Crews crimp this barrel on to an underground cable, and it passes the current up into the copper head of the lug. Heights are measured from the axis of the probe that crosses that head. The copper's round face, 17 mm across, is at z = -16.

The conductor is aluminium, 1/0 AWG stranded or 2/0 solid, up to about 9.5 mm across. The barrel has to go up a 19 mm rubber bore, and must end no lower than z = -75, so that the rubber still grips the cable's insulation below it. It carries 200 A, and 10 kA for 10 cycles. Yearly need: 150,000.

An aluminium conductor wants an aluminium barrel, so that the crimp does not corrode or work loose as it heats and cools. Grade 1350 is soft enough to crimp and conducts well. It is turned from bar.

The bore is 10 mm, which takes either conductor with room for stray strands, and 45 mm deep for a long crimp. A 1 mm funnel at the mouth gathers the strands. The outside is 17 mm to match the copper's face, and clears the rubber by 1 mm a side. That leaves a 3.5 mm wall and 148 mm² of metal, or 1.4 A/mm² at 200 A.

The program draws the barrel as it is once welded and turned: 52 mm long, with 4 mm solid above the drill's point. The friction weld uses up about 5 mm of aluminium and squeezes it out as a collar, which would eat through the solid end of a blank cut to 52 mm. So the blank is turned 57 mm long, with the extra 5 mm at the weld end, and meets the copper with a full flat face and 9 mm of solid metal behind it. Weld trials set the exact length. The collar is then turned off flush at 17 mm, or it would foul the 19 mm bore. The barrel ends at z = -68, and its lower edge is chamfered so that it does not cut the rubber.

The part in build123d (millimetres):

```python
"""Lug barrel."""

from build123d import *

BARREL_R = 8.5
WELD_Z = -16  # as finished; the blank is about 5 longer at this end, which the weld uses up
BARREL_END = -68
CONDUCTOR_D, CONDUCTOR_DEPTH, FUNNEL = 10, 45, 1
CHAMFER, DRILL_POINT = 0.5, 0.3  # edge break; height of a 118 degree point for each mm of drill


def outline(*corners):
    """A polygon; a third number rounds that corner."""
    with BuildSketch() as shape:
        Polygon(*[c[:2] for c in corners], align=None)
        for u, v, radius in (c for c in corners if len(c) == 3):
            fillet(shape.vertices().sort_by_distance((u, v, 0))[0], radius)
    return shape.sketch


def turned(axis, *corners):
    """A half section of (x, z) corners, spun about X or Z."""
    with BuildPart() as spun:
        with BuildSketch(Plane.XZ):
            add(outline(*corners))
        revolve(axis=axis)
    return spun.part


floor, r = BARREL_END + CONDUCTOR_DEPTH, CONDUCTOR_D / 2

result = turned(Axis.Z, (0, WELD_Z), (0, floor + DRILL_POINT * CONDUCTOR_D), (r, floor), (r, BARREL_END + FUNNEL), (r + FUNNEL, BARREL_END),
              (BARREL_R - CHAMFER, BARREL_END), (BARREL_R, BARREL_END + CHAMFER), (BARREL_R, WELD_Z))
```
